Middle shell of a folding quadcopter, over its battery bay. Datum: centreline, floor z 0, nose +y; mm.

- Belly: seam z 22; screws 1.4 at (±12.6,44.5) and (±20.3,−48.5), seats z 11.6.
- Upper shell: seam z 34.2 ahead of y −19.5, z 25 behind y −24; screws from below at (±20,44.5) and (±9.3,−55).
- Front arms: axes (±20,9.5), bore 6.4, underside z 34.6. Retainer, z 38.05: screws 1.6 out at 60° and 240° (from outboard toward the nose); dowel holes 1.25, 2.0 out at 150°, and 1.55, 1.9 out at 330°. Each arm lifts 0.44 N and takes 5 N knocks, 65.8 out.
- Flight board: underside z 30.2, y −47 to 6.5, screws (±9.6,−20).
- Folded rear rotors reach z 31.0 beneath the head.
- Rear arm roots, radius 7 about (±24,−33.5), top z 19.2; their fitted leads enter the body here.
- Battery lid: groove 2.4 × 1.0 at x 8.2.
- Battery contacts, in the belly: housing 11.0 wide, y 7.35 to 9.85, top z 20.35; held down by this shell.
- Camera: stubs 2.8 on an axis at y 50.5, z 13.4, in belly seats 3.0 wide, open at the top, x ±8.75 to ±10.35; this shell shuts them. Its fin, x −7 to −1, reaches 8.2 from the axis and must stop with its front face at y 51.3 when the camera looks down.
- Nose lamp: LED 3, looking ahead, axis x 0, z 35.8, flange y 51 to 52; it lies in a cradle on this shell.
- 200,000 yearly.

The shell must span from z 22 to z 34.2 and still leave room for rotors under the head. So it is a narrow tub with a wide ledge on top. The ledge's underside is at z 31.8, 0.8 mm above the folded rotors.

I mould it in ABS with 1.0 mm walls. All features face up or down, so it needs no slide.

The front posts take the hardest load, 5 N × 65.8 mm = 330 N·mm. Round each post the ledge thickens to 1.7 mm, and a ring of 6.6 mm radius bears the arm's root far from its axis. The two dowels on a post are unlike, so the retainer goes on one way round only.

Over each rear root sits a hood with a duct. Open slots 2.6 mm wide let the shell come down over leads that are already in place. Windows in the deck save mass and pass other wires. A rib 1.0 mm high at the bay's mouth enters the lid's groove and refuses an inverted battery.

CAD program (build123d, mm):

```python
"""Lower shell."""

import functools
import math
from build123d import *

WALL = 1.0
DRAFT = 1.0
RIB_DRAFT = 0.7
FIT = 0.1  # a side, where one moulding locates another
PILOT_D, PILOT_DEPTH, CLEAR_D, HEAD_ROOM_D = 1.1, 5.0, 1.6, 3.2
BOSS_D, WELL_D, SPIGOT = 3.2, 5.4, 0.6
DECK_Z = 22.0  # seam between belly and lower shell
LEDGE_Z = 31.8  # underside of the head, over the folded rear rotors
RIM_Z, TAIL_RIM_Z = 34.2, 25.0  # seam under the upper shell
RIM_STEP = (-19.5, -24.0)  # y where that seam drops
CROWN_Z = 48.0
NOSE_Y, TAIL_Y = 60.0, -60.4
TAIL_ROWS = [
    (TAIL_Y, 11.6, 41.8, 8.0, 0.4, 1.6, 1.8),
    (-59.3, 13.1, 42.7, 8.4, 0.6, 2.3, 2.4),
    (-56.8, 14.4, 43.8, 8.7, 0.8, 3.0, 3.0),
    (-51.0, 15.8, 45.4, 8.9, 0.8, 3.6, 3.6),
    (-42.0, 17.1, 47.2, 9.1, 0.8, 4.0, 4.0),
    (-32.0, 18.1, CROWN_Z, 9.3, 0.8, 4.2, 4.2),
    (-9.0, 19.6, CROWN_Z, 9.5, 0.8, 4.2, 3.8),
    (1.3, 20.2, CROWN_Z, 9.5, 0.8, 3.2, 2.6),
]
HEAD_ROWS = [
    (8.5, 27.9, CROWN_Z, 9.5, 0.8, 3.2, 2.2),
    (15.0, 28.4, CROWN_Z, 9.5, 0.8, 3.2, 2.2),
    (30.0, 27.8, 47.7, 9.4, 0.8, 3.2, 2.4),
    (45.0, 25.7, 46.2, 9.0, 0.7, 3.4, 3.0),
    (53.0, 23.4, 44.5, 8.5, 0.5, 3.4, 3.0),
    (56.3, 21.6, 43.4, 8.2, 0.3, 3.4, 2.8),
    (58.7, 18.4, 42.2, 8.0, 0.2, 3.2, 2.4),
    (NOSE_Y, 14.5, 41.0, 7.8, 0.2, 2.6, 2.0),
]
SKIRT_DRAFT = 1.3
NOSE_LEAN = 3.0
TAIL_LEAN = 5.0
SHELL_SCREWS = [(s * x, y) for x, y in ((20.0, 44.5), (9.3, -55.0)) for s in (1, -1)]
BAY_X, BELLY_X, BELLY_NOSE_Y, BELLY_TAIL_Y = 15.3, 16.5, 55.5, -60.6
BELLY_WALL = BELLY_X - BAY_X
TUB = [(17.7, RIM_STEP[1]), (17.7, -12.0), (16.4, 6.0), (16.4, 49.0), (12.5, BELLY_NOSE_Y - 0.2)]
BELLY_SCREWS = [(s * x, y) for x, y in ((12.6, 44.5), (20.3, -48.5)) for s in (1, -1)]
BELLY_WELL_Z = 11.6
DECK_WINDOWS = [(0, 25.8, 27.0, 31.0), (0, -7.5, 27.0, 20.4), (0, -32.5, 26.0, 20.4), (0, -51.5, 11.0, 12.0)]  # x, y, width, length
LAMP_Y, LAMP_Z = 51.0, 35.8
DUCT_W, LEAD_SLOT_W = 5.0, 2.6
FOLD = 130
PIVOT = {"front": (20.0, 9.5, 36.8), "rear": (24.0, -33.5, 13.2)}  # right side
OUTER_EDGE = {"front": 11.9, "rear": 7.6}
ARM_TOP = 6.0
COVER_DEPTH = 2.2
ROOT_R = 7.0
LEDGE_H = 1.2
POST_R = 3.1
PAD_R = 4.3
END_PLAY = 0.05
THRUST_R, RIM_PLAY = 6.6, 0.15  # the root runs between a ring below and a ring of the shell above
POST_FLOOR = 1.3
DOUBLER_R = 8.0
DOUBLER_T = 1.7
RETAINER_ANGLE = 150
RETAINER_SCREW_Y = 1.6
DOWELS = [(2.0, 1.2), (-1.9, 1.5)]
DOWEL_H = 1.6
CAMERA_Y = 50.5
CAMERA_Z = 13.4
CAMERA_STUB_D, CHEEK_X, CHEEK_T = 3.0, 8.75, 1.6
FIN_R, FIN_T, FIN_XS = 8.2, 1.6, (-7.0, -1.0)
PACK_AT = (0, -61.0, 15.55)
PACK_L = 67.0
KEY_X = 8.2
KEY_W = 1.8
KEY_H = 1.0
SOCKET = (11.0, 8.5, 3.4)
HEADER = (11.0, 2.5, 3.4)
FLIGHT_BOARD = (24.6, -47.0, 6.5, 30.2, 0.8)
FLIGHT_SCREWS = [(9.6, -20.0), (-9.6, -20.0)]
FLIGHT_RESTS = [(s * x, y) for x, y in ((4.6, 4.5), (9.0, -44.5)) for s in (1, -1)]
PACK_BOARD = (19.2, 49.0, 65.7, 0.6, 0.8)
HOOD_Z = PIVOT["rear"][2] + ARM_TOP + RIM_PLAY
PACK_BOARD_TOP = PACK_BOARD[3] + PACK_BOARD[4]
CONTACT_Z = PACK_AT[2] + PACK_BOARD_TOP + SOCKET[2] / 2
BULKHEAD_Y = PACK_AT[1] + PACK_L + 0.15
CONTACT_Y = BULKHEAD_Y + BELLY_WALL


def slope(angle):
    return math.tan(math.radians(angle))


def polar(r, angle):
    return (r * math.cos(math.radians(angle)), r * math.sin(math.radians(angle)))


def both_sides(points):
    """A right half outline, running toward +y, with its mirror image."""
    return [*points, *[(-x, y) for x, y in reversed(points)]]


def outline(points, radius=0.0, corners=None):
    """A face through these points, with all its corners rounded, or those named and their mirror images."""
    face = Face(Wire.make_polygon([(x, y, 0) for x, y in points]))
    face = face if face.normal_at().Z > 0 else Face(Wire.make_polygon([(x, y, 0) for x, y in reversed(points)]))
    chosen = [v for v in face.vertices() if corners is None or any(math.dist((abs(v.X), v.Y), c) < 0.01 for c in corners)]
    return face.fillet_2d(radius, chosen) if radius else face


def oblong(x0, x1, y0, y1, radius=0.0):
    return outline([(x0, y0), (x1, y0), (x1, y1), (x0, y1)], radius)


def drafted(face, z0, z1, draft=DRAFT):
    """The face, laid at z0, drawn to z1; it narrows on the way by the draft angle."""
    with BuildPart() as solid:
        extrude(face.moved(Location((0, 0, z0))), amount=abs(z1 - z0), dir=(0, 0, z1 - z0))
        if draft:
            sides = [f for f in solid.faces() if abs(f.normal_at().Z) < 0.01]
            return solid.part.solid().draft(sides, Plane((0, 0, z0), z_dir=(0, 0, z1 - z0)), draft)
    return solid.part.solid()


def rib(x0, x1, y0, y1, z0, z1, draft=RIB_DRAFT):
    return drafted(oblong(min(x0, x1), max(x0, x1), min(y0, y1), max(y0, y1)), z0, z1, draft)


def peg(at, d, z0, z1, draft=RIB_DRAFT):
    """A round boss or core pin of diameter d at z0."""
    plane = Plane((at[0], at[1], z0), x_dir=(1, 0, 0), z_dir=(0, 0, z1 - z0))
    if not draft:
        return Solid.make_cylinder(d / 2, abs(z1 - z0), plane)
    return Solid.make_cone(d / 2, d / 2 - abs(z1 - z0) * slope(draft), abs(z1 - z0), plane)


def pilot(at, mouth_z, end_z):
    """The cored hole for a tapping screw."""
    return peg(at, PILOT_D + 0.05, mouth_z, end_z, 0.6)


def across(points, x0, x1):
    """A side view (y, z), drawn from x0 to x1."""
    return Solid.extrude(Face(Wire.make_polygon([(x0, y, z) for y, z in points])), (x1 - x0, 0, 0))


def paired(*solids):
    """Features of the right side, with their mirror images."""
    return [s for solid in solids for s in (solid, solid.mirror(Plane.YZ))]


def even(rows, count):
    """Rows at even steps on curves through the given ones that never overshoot."""
    steps = [math.dist(a[:2], b[:2]) ** 0.7 for a, b in zip(rows, rows[1:])]
    rates = [[(v - u) / h for u, v in zip(a, b)] for a, b, h in zip(rows, rows[1:], steps)]
    slopes = [rates[0], *([2 * p * q / (p + q) if p * q > 0 else 0 for p, q in zip(a, b)] for a, b in zip(rates, rates[1:])), rates[-1]]
    out = []
    for i in range(count):
        s, k = i * sum(steps) / (count - 1), 0
        while k < len(steps) - 1 and s > steps[k]:
            s, k = s - steps[k], k + 1
        t, h = s / steps[k], steps[k]
        out.append([(1 + 2 * t) * (1 - t) ** 2 * a + t * (1 - t) ** 2 * h * p + t * t * (3 - 2 * t) * b + t * t * (t - 1) * h * q for a, b, p, q in zip(rows[k], rows[k + 1], slopes[k], slopes[k + 1])])
    return out


def pivot_pad_z(end):
    return PIVOT[end][2] - COVER_DEPTH - END_PLAY


def retainer_z(end):
    return PIVOT[end][2] + LEDGE_H + END_PLAY


def open_edge(end, distance, beyond=0.0):
    """A point on the outer edge of a right arm when it stands open, at this distance from the pivot."""
    (x, y), (u, v) = polar(OUTER_EDGE[end] + beyond, FOLD), polar(distance, FOLD - 90)
    return (PIVOT[end][0] + x + u, PIVOT[end][1] + (y + v) * (1 if end == "front" else -1))


def on_post(end, x, y):
    """A point of the retainer, on a right post."""
    u, v, _ = Vector(x, y).rotate(Axis.Z, RETAINER_ANGLE)
    return (PIVOT[end][0] + u, PIVOT[end][1] + (v if end == "front" else -v))


def pivot_post(end, foot_z):
    """The pad and post that a right arm turns on, with the retainer's two dowels."""
    with BuildPart() as post:
        add([peg(PIVOT[end], 2 * PAD_R, foot_z, pivot_pad_z(end), 0), peg(PIVOT[end], 2 * POST_R, pivot_pad_z(end), retainer_z(end), DRAFT)])
        chamfer(post.edges().group_by(Axis.Z)[-1], 0.25)
        add([peg(on_post(end, x, 0), d, retainer_z(end), retainer_z(end) + DOWEL_H, RIB_DRAFT) for x, d in DOWELS])
        chamfer(post.edges().group_by(Axis.Z)[-1], 0.3)
    return post.part


def thrust_ring(end, face_z, foot_z):
    """A ring that a right arm's root bears on, from below or from above."""
    with BuildPart() as ring:
        add(peg(PIVOT[end], 2 * THRUST_R, face_z, foot_z, -RIB_DRAFT))
        add(peg(PIVOT[end], 2 * (THRUST_R - WALL), face_z, foot_z, RIB_DRAFT), mode=Mode.SUBTRACT)
    return ring.part


def pivot_pocket(end, underside_z):
    return peg(PIVOT[end], 2 * PAD_R - 2.8, underside_z, pivot_pad_z(end) - POST_FLOOR, DRAFT)


def retainer_screws(end):
    return [on_post(end, 0, k * RETAINER_SCREW_Y) for k in (1, -1)]


def screw_well(at, foot_z, top_z):
    """A hollow seat for a screw's head, with a socket on top for the boss that it draws down."""
    return peg(at, WELL_D, top_z + SPIGOT, foot_z, -RIB_DRAFT)


def head_room(at, foot_z, top_z):
    return peg(at, HEAD_ROOM_D, top_z - WALL, foot_z, -RIB_DRAFT)


def well_holes(at, foot_z, top_z):
    return [head_room(at, foot_z, top_z), peg(at, CLEAR_D, top_z - WALL, top_z, 0), peg(at, BOSS_D + 0.15, top_z, top_z + SPIGOT, -20)]


@functools.cache
def shell_rows(inset):
    """The rows of the tail and of the head, moved in by inset; each ends with the lean of its skirt, and with how far and from what height its plane leans."""
    tail, head = even(TAIL_ROWS, 17), even(HEAD_ROWS, 17)
    rows, out = tail + head, []
    ways = [(1, 0), *[((b[1] - a[1]) / math.dist(a[:2], b[:2]), (b[0] - a[0]) / math.dist(a[:2], b[:2])) for a, b in zip(rows, rows[1:])], (-1, 0)]
    for (y, half, crown, band, step, wide, high), a, b in zip(rows, ways, ways[1:]):
        mitre = inset / (1 + a[0] * b[0] + a[1] * b[1])
        lean = slope(SKIRT_DRAFT) / max((a[1] + b[1]) / 2, 0.4)
        tilt = (slope(TAIL_LEAN) * max(1 - (y - TAIL_Y) / 20, 0) ** 2, TAIL_RIM_Z) if y < 0 else (-slope(NOSE_LEAN) * max(1 - (NOSE_Y - y) / 20, 0) ** 2, RIM_Z)
        out.append((y + (a[0] + b[0]) * mitre, half - (a[1] + b[1]) * mitre, crown - inset, band - 0.25 * inset, step, wide - 0.5 * inset, high - 0.5 * inset, lean, *tilt))
    return out[: len(tail)], out[len(tail) :]


def shell_plan(inset, z):
    """The outline of the upper shell at its seam."""
    tail, head = [[Vector(r[1] + r[7] * (RIM_Z - z), r[0]) for r in rows] for rows in shell_rows(inset)]
    right = [Edge.make_spline(tail), Edge.make_line(tail[-1], head[0]), Edge.make_spline(head)]
    ends = [Edge.make_line(p, (-p.X, p.Y)) for p in (tail[0], head[-1])]
    return Face(Wire([*right, *ends, *[edge.mirror(Plane.YZ) for edge in right]]))


def under_seam(rise=0.0):
    """All that lies under the seam between the upper and the lower shell."""
    return across([(120, -50), (120, RIM_Z + rise), (RIM_STEP[0] - rise / 2, RIM_Z + rise), (RIM_STEP[1] - rise / 2, TAIL_RIM_Z + rise), (-120, TAIL_RIM_Z + rise), (-120, -50)], -90, 90)


def haunch_root(beyond=0.0):
    """Where the face that stops a rear arm runs into the belly's side."""
    return open_edge("rear", (BELLY_X - open_edge("rear", 0, beyond)[0]) / polar(1, FOLD - 90)[0], beyond)


def haunch():
    """Outline of the belly's haunch behind a rear pivot, whose front face stops the open arm; this shell only roofs it."""
    return [(BELLY_X + 0.7, BELLY_TAIL_Y), (25.0, -51.5), open_edge("rear", 9), haunch_root()]


def tub(inset):
    corners = [(x - inset, y - (inset if y > 0 else 6 * bool(inset) * (y == RIM_STEP[1]))) for x, y in TUB]
    return drafted(outline(both_sides(corners), 5 - inset, corners[-2:]), DECK_Z + inset, LEDGE_Z + 0.5 + 3 * bool(inset), -1.5)


def lower_shell_room(inset):
    """The inside of the lower shell, where the boards and leads lie."""
    with BuildPart() as room:
        extrude(shell_plan(inset, TAIL_RIM_Z).moved(Location((0, 0, DECK_Z + inset))), amount=6, dir=(0, 0, 1))
        add(rib(-40, 40, RIM_STEP[1] - inset, 70, 0, 50, 0), mode=Mode.SUBTRACT)
        extrude(shell_plan(inset, RIM_Z).moved(Location((0, 0, LEDGE_Z + inset))), amount=4, dir=(0, 0, 1))
        add(tub(inset))
    return room.part


def hood(inset, z0, z1):
    """Over the right rear pivot: the leads pass under it, and through its duct into the body."""
    x, y, _ = PIVOT["rear"]
    half = DUCT_W / 2 + WALL - inset
    with BuildPart() as part:
        add([peg((x, y), 2 * (ROOT_R - inset), z0, z1, DRAFT), rib(BELLY_X - 0.2, x, y - half, y + half, z0, z1, DRAFT)])
    return part.part


def hood_room():
    return hood(WALL + 0.1, HOOD_Z, TAIL_RIM_Z - WALL - 0.15)


def lead_slot():
    """From a duct to the deck's window: the shell comes down over the rear leads, and nothing is threaded."""
    y = PIVOT["rear"][1]
    return rib(12, BELLY_X + 0.4, y - LEAD_SLOT_W / 2, y + LEAD_SLOT_W / 2, DECK_Z, DECK_Z + WALL, 0)


def bay_key():
    x0, x1, y = KEY_X - KEY_W / 2, KEY_X + KEY_W / 2, TAIL_Y + 0.4
    return drafted(outline([(x0 + 0.4, y), (x1 - 0.4, y), (x1, y + 0.7), (x1, y + 3), (x0, y + 3), (x0, y + 0.7)]), DECK_Z, DECK_Z - KEY_H, DRAFT)


def well_foot(at):
    return LEDGE_Z if at[1] > 0 else DECK_Z


with BuildPart() as shell:
    extrude(shell_plan(0, TAIL_RIM_Z).moved(Location((0, 0, DECK_Z))), amount=TAIL_RIM_Z - DECK_Z, dir=(0, 0, 1))
    add(rib(-40, 40, RIM_STEP[1] + 0.5, 70, 0, 50, 0), mode=Mode.SUBTRACT)
    with BuildPart():
        extrude(shell_plan(0, RIM_Z).moved(Location((0, 0, LEDGE_Z))), amount=RIM_Z - LEDGE_Z, dir=(0, 0, 1))
        add(tub(0))
        add(under_seam(), mode=Mode.INTERSECT)
    add(drafted(outline(both_sides(haunch()), 2, haunch()[1:3]), DECK_Z, DECK_Z + WALL, 0))
    add(paired(hood(0, DECK_Z, TAIL_RIM_Z), peg(PIVOT["rear"], 2 * ROOT_R, DECK_Z, HOOD_Z, DRAFT)))
    add(lower_shell_room(WALL), mode=Mode.SUBTRACT)
    add(paired(hood_room()), mode=Mode.SUBTRACT)
    add(paired(lead_slot()), mode=Mode.SUBTRACT)
    add([drafted(oblong(x - w / 2, x + w / 2, y - n / 2, y + n / 2, 3), DECK_Z - 1, DECK_Z + 2, 0) for x, y, w, n in DECK_WINDOWS], mode=Mode.SUBTRACT)
    with BuildPart(mode=Mode.PRIVATE) as doubler:  # the ledge is thicker round a front post
        add([peg(PIVOT["front"], 2 * DOUBLER_R, LEDGE_Z + WALL / 2, LEDGE_Z + DOUBLER_T, 20), thrust_ring("front", pivot_pad_z("front"), LEDGE_Z + WALL)])
        add(drafted(shell_plan(WALL / 2, RIM_Z), LEDGE_Z, RIM_Z + 1, 0), mode=Mode.INTERSECT)
        add(tub(WALL / 2), mode=Mode.SUBTRACT)
    add(paired(doubler.part, pivot_post("front", LEDGE_Z + WALL)))
    add([screw_well(at, well_foot(at) + WALL / 2, RIM_Z) for at in SHELL_SCREWS])
    add([peg(at, BOSS_D, BELLY_WELL_Z, DECK_Z + 0.1, -RIB_DRAFT) for at in BELLY_SCREWS])
    add([peg(at, d, FLIGHT_BOARD[3], DECK_Z + WALL / 2, -RIB_DRAFT) for places, d in ((FLIGHT_SCREWS, BOSS_D), (FLIGHT_RESTS, 1.8)) for at in places])
    add(paired(rib(CHEEK_X + 0.2, CHEEK_X + CHEEK_T - 0.2, CAMERA_Y - 1.3, CAMERA_Y + 1.3, CAMERA_Z + CAMERA_STUB_D / 2 + FIT / 2, DECK_Z + 0.1, -RIB_DRAFT)))  # these shut the camera's seats
    add(rib(*FIN_XS, CAMERA_Y + FIN_T / 2, CAMERA_Y + FIN_T / 2 + FIN_T, DECK_Z, CAMERA_Z + FIN_R - 1.4, 0))  # the camera's lower stop
    add(rib(-4, 4, CONTACT_Y + 0.7, CONTACT_Y + HEADER[1] - 0.7, DECK_Z, CONTACT_Z + HEADER[2] / 2 + 2 * FIT, 0))  # holds the contacts down
    add(bay_key())
    add(rib(-3.2, 3.2, LAMP_Y + 1.1, LAMP_Y + 2.1, LAMP_Z, DECK_Z + WALL / 2, -RIB_DRAFT))
    with Locations(Location((0, LAMP_Y + 1.6, LAMP_Z), (90, 0, 0))):
        Cylinder(1.5 + FIT / 2, 2, mode=Mode.SUBTRACT)  # cradle for the nose lamp
    add([hole for at in SHELL_SCREWS for hole in well_holes(at, well_foot(at), RIM_Z)], mode=Mode.SUBTRACT)
    add(paired(pivot_pocket("front", LEDGE_Z), *[pilot(at, retainer_z("front"), LEDGE_Z) for at in retainer_screws("front")]), mode=Mode.SUBTRACT)
    add([pilot(at, BELLY_WELL_Z, BELLY_WELL_Z + PILOT_DEPTH) for at in BELLY_SCREWS], mode=Mode.SUBTRACT)
    add([pilot(at, FLIGHT_BOARD[3], FLIGHT_BOARD[3] - PILOT_DEPTH) for at in FLIGHT_SCREWS], mode=Mode.SUBTRACT)

result = shell.part
```
